- One of two opposed pistons in an air drive. Each turns a shared pinion.
- Datum: bore axis and the head's inner face.
- Bore 70 mm; O-ring of 3 mm cord and a plastic band 3.8 x 1.4 mm.
- Pinion: module 2, 12 teeth, 36 mm wide, its axis crossing the bore 28 mm inwards. Rack reference line 12.8 mm off the bore axis. Stroke 18.85 mm outwards.
- The opposite head stands 56 mm away; both may come 1.5 mm further in.
- Behind the teeth, a clip-in plastic pad, 20 x 18 mm, slides on the bore. Its claws span 10.4 mm.
- A 10 mm stop meets the head's outer face at the centre, 14 mm from the datum.
- At 10 bar: 3.85 kN through the teeth, 7.6 kN on the stop.
- 5,000 a year plain, and 5,000 pierced on the axis by a sealed 10 mm rod. That rod is their stop: its 14.5 mm head meets the piston's inner face.

Head and rack in one piece save a joint that would carry the full thrust. At 10,000 castings a year, a die for A380 serves both versions; the pierced one only gets a 10.3 mm hole and a seal groove.

The head is 69.5 mm across, so only band and seal touch the bore. The seal's groove squeezes the cord by 13%. The crown is 5 mm thick, with six ribs and a 19 mm boss that takes the stop.

The rack is 53 mm long, which leaves 3 mm to the opposite head, just enough for both pistons' extra travel. Tooth gaps are cast with 0.3 mm stock and then cut. Two skids back the rack, and the pad clips between them. It lies behind the mesh for practically the whole stroke and takes the 1.4 kN that spreads the teeth.

The tooth roots are the weak spot: an estimated 240 MPa locally at 10 bar, above the alloy's 160 MPa yield. Their life must be tested.

The model, in build123d:

```python
"""Piston. bored: with the hole and the seal's groove for the stop rod."""

from functools import cache
from math import pi, radians, tan
from build123d import *

DIE_STOCK = 0.3
DRAFT = 1.5
RACK_DRAFT = 0.8
MOUTH, LEAD = 0.3, 0.5  # chamfers at the head's rim, and at the mouth of the central hole
PLAY, RUN, SHY = 0.1, 0.06, 0.5  # slip fit, running fit, and the clearance of metal beside a bearing ring
BORE = 70
MODULE, TEETH, SHIFT, PRESSURE, BACKLASH, FACE = 2, 12, 0.4, 20, 0.08, 36
BAND_T = 1.5
BAND_W = 4
HEAD_D, HEAD_T, CROWN_T, HEAD_AT = BORE - SHY, 14, 5, 28
PISTON_BAND_Z, PISTON_SEAL_Z = 4, 10
RIM_D, BOSS_D, BOSS_CORE, RIB_T = 59, 19, 7, 3.5
RACK_W, RACK_BACK, RACK_LAND, CHANNEL_W, SKID_W, SKID_X = FACE, 21.5, 14, 11, 18, 32
RACK_R, COVE, TOOTH_ROOT_R = 1.4, 2.5, 0.38 * MODULE  # radii along the rack, round its foot and at the roots of its teeth
SCALLOP_R, SCALLOP_X, SCALLOP_Z = 6.5, 14.5, -12
RACK_GAP = 3  # from a rack's end to the other piston at the inner end of the stroke, room for each to come 1.5 further in
GUIDE_X, GUIDE_L, GUIDE_Z = 31, 20, -39
CLAW_L = 4.6
NOTCH_W, NOTCH_L, NOTCH_T, NOTCH_R = 11.8, 17, 2, 4  # where those claws catch
GAPS = range(-4, 2)  # tooth gaps, counted from the one in mesh
GROOVES = {1.5: (1.2, 2), 2: (1.7, 2.7), 3: (2.6, 4)}  # O-ring cord: depth from the bore, width; 2 and 3 are moving air seals
PLUNGER_D = 10
ROD_HOLE, ROD_SEAL_Z = PLUNGER_D + 0.3, 9
PITCH_R = MODULE * TEETH / 2
RACK_LINE = PITCH_R + SHIFT * MODULE
RACK_TIP, RACK_L = RACK_LINE - MODULE, 2 * HEAD_AT - RACK_GAP
UP = (Align.CENTER, Align.CENTER, Align.MIN)
DOWN = (Align.CENTER, Align.CENTER, Align.MAX)
CUT = Mode.SUBTRACT


def turned(*corners):
    """A solid of revolution about Z through (diameter, z) or (diameter, z, fillet radius)."""
    with BuildPart() as solid:
        with BuildSketch(Plane.XZ) as section:
            Polygon(*[(d / 2, z) for d, z, *_ in corners], align=None)
            for d, z, r in (c for c in corners if len(c) == 3):
                fillet(section.vertices().sort_by_distance((d / 2, z, 0))[0], r)
        revolve(axis=Axis.Z)
    return solid.part


def ring(bore, outside, height, z=0):
    return turned((bore, z), (outside, z), (outside, z + height), (bore, z + height))


def edges_at(builder, z):
    return [e for e in builder.edges() if all(abs((e @ t).Z - z) < 0.01 for t in (0, 0.5, 1))]


def seal_groove(bore, cord, z):
    """Root diameter, lower wall and width of an O-ring's groove."""
    depth, width = GROOVES[cord]
    return bore - 2 * depth, z - width / 2, width


def band_groove(bore, z, width):
    return bore - 2 * BAND_T, z - width / 2, width


PISTON_GROOVES = [band_groove(BORE, PISTON_BAND_Z, BAND_W), seal_groove(BORE, 3, PISTON_SEAL_Z)]
ROD_GROOVE = (PLUNGER_D - RUN + 2 * GROOVES[2][0], *seal_groove(PLUNGER_D, 2, ROD_SEAL_Z)[1:])


def tooth_gaps(stock=0):
    """The gaps of a rack; as cast, they have this stock on the flanks and twice as much at the root."""
    slope, depth = tan(radians(PRESSURE)), 1.25 * MODULE - 2 * stock
    half = pi * MODULE / 4 + BACKLASH / 2 - stock
    with BuildPart() as gaps:
        with BuildSketch(Plane.XZ) as section, Locations(*[(RACK_LINE, k * pi * MODULE - HEAD_AT) for k in GAPS]):
            Polygon((-2 * MODULE, -half - 2 * MODULE * slope), (depth, depth * slope - half),
                    (depth, half - depth * slope), (-2 * MODULE, half + 2 * MODULE * slope), align=None)
            fillet(section.vertices().group_by(Axis.X)[-1], TOOTH_ROOT_R)
        extrude(amount=RACK_W, both=True)
    return gaps.part


def rack_foot(front):
    """The rack's bar on a piece of the crown, with the cove all round it."""
    with BuildPart() as foot:
        with BuildSketch(Plane.XY.offset(-RACK_L)), Locations(((front + RACK_BACK) / 2, 0)):
            RectangleRounded(RACK_BACK - front, RACK_W, RACK_R)
        extrude(amount=RACK_L, taper=-RACK_DRAFT)
        Cylinder(HEAD_D / 2, 1, align=UP)
        fillet([e for e in edges_at(foot, 0) if e.bounding_box().min.X > 0], COVE)
        split(bisect_by=Plane.YZ.offset(ROD_HOLE / 2 + 1))
    return foot.part


@cache
def piston_casting():
    front, height = RACK_TIP - DIE_STOCK, HEAD_T + DIE_STOCK
    with BuildPart() as casting:
        with BuildSketch():
            Circle(HEAD_D / 2 + DIE_STOCK + height * tan(radians(DRAFT)))
        extrude(amount=height, taper=DRAFT)
        with BuildSketch(Plane.XY.offset(height)) as pockets:
            Circle(RIM_D / 2)
            Circle(BOSS_D / 2, mode=CUT)
            for angle in (0, 60, 120):
                Rectangle(BORE, RIB_T, rotation=angle, mode=CUT)
            fillet(pockets.vertices(), 2)
        extrude(amount=CROWN_T - height, taper=2 * DRAFT, mode=CUT)
        fillet(edges_at(casting, CROWN_T), 1)
        add(turned((0, 0), (ROD_HOLE + 2 * LEAD, 0), (BOSS_CORE, 1.5), (BOSS_CORE - 1, HEAD_T - CROWN_T, 1.5), (0, HEAD_T - CROWN_T)), mode=CUT)
        with BuildSketch(Plane.XY.offset(-RACK_L)) as channel:  # rack, backed by two skids
            with Locations(((front + RACK_BACK) / 2, 0)):
                Rectangle(RACK_BACK - front, RACK_W)
            with Locations(((RACK_BACK + SKID_X) / 2, 0)):
                Rectangle(SKID_X - RACK_BACK, SKID_W)
                Rectangle(SKID_X - RACK_BACK, CHANNEL_W, mode=CUT)
            fillet(channel.vertices(), RACK_R)
        extrude(amount=RACK_L, taper=-RACK_DRAFT)
        fillet([e for e in edges_at(casting, 0) if e.bounding_box().min.X > 0], 0.5)
        add(rack_foot(front))
        add(tooth_gaps(DIE_STOCK), mode=CUT)
        with BuildSketch(Plane.XZ), Locations((SCALLOP_X - SCALLOP_R, SCALLOP_Z)):  # thins the bar between foot and teeth
            Circle(SCALLOP_R)
        extrude(amount=RACK_W, both=True, mode=CUT)
        with BuildSketch(Plane.XY.offset(CROWN_T)), Locations(((RACK_TIP + RACK_BACK) / 2, 0)), GridLocations(0, RACK_W / 2 + 1, 1, 2):
            SlotOverall(RACK_W / 2 - 2 * RIB_T, RIB_T, rotation=90)  # hollows the rack's root
        extrude(amount=-2 * CROWN_T, taper=2 * DRAFT, mode=CUT)
        fillet(edges_at(casting, -CROWN_T), 0.8)
    return casting.part


bored = False

with BuildPart() as piston:
    add(piston_casting())
    add(turned((0, -RACK_L), (HEAD_D, -RACK_L), (HEAD_D, HEAD_T - MOUTH), (HEAD_D - 2 * MOUTH, HEAD_T), (0, HEAD_T)), mode=Mode.INTERSECT)
    for root, z, width in PISTON_GROOVES:
        add(ring(root, BORE, width, z), mode=CUT)
    with Locations((0, 0, -RACK_LAND)):
        Box(2 * RACK_TIP, BORE, RACK_L, align=DOWN, mode=CUT)
    with Locations((GUIDE_X + 5, 0, GUIDE_Z)):
        Box(10, BORE, GUIDE_L, mode=CUT)
    add(tooth_gaps(), mode=CUT)
    with BuildSketch(Plane.YZ.offset(GUIDE_X - CLAW_L + PLAY)), Locations((0, GUIDE_Z)):
        RectangleRounded(NOTCH_W, NOTCH_L, NOTCH_R)
    extrude(amount=-NOTCH_T, mode=CUT)
    if bored:
        Hole(ROD_HOLE / 2)
        root, z, width = ROD_GROOVE
        add(ring(0, root, width, z), mode=CUT)

result = piston.part
```
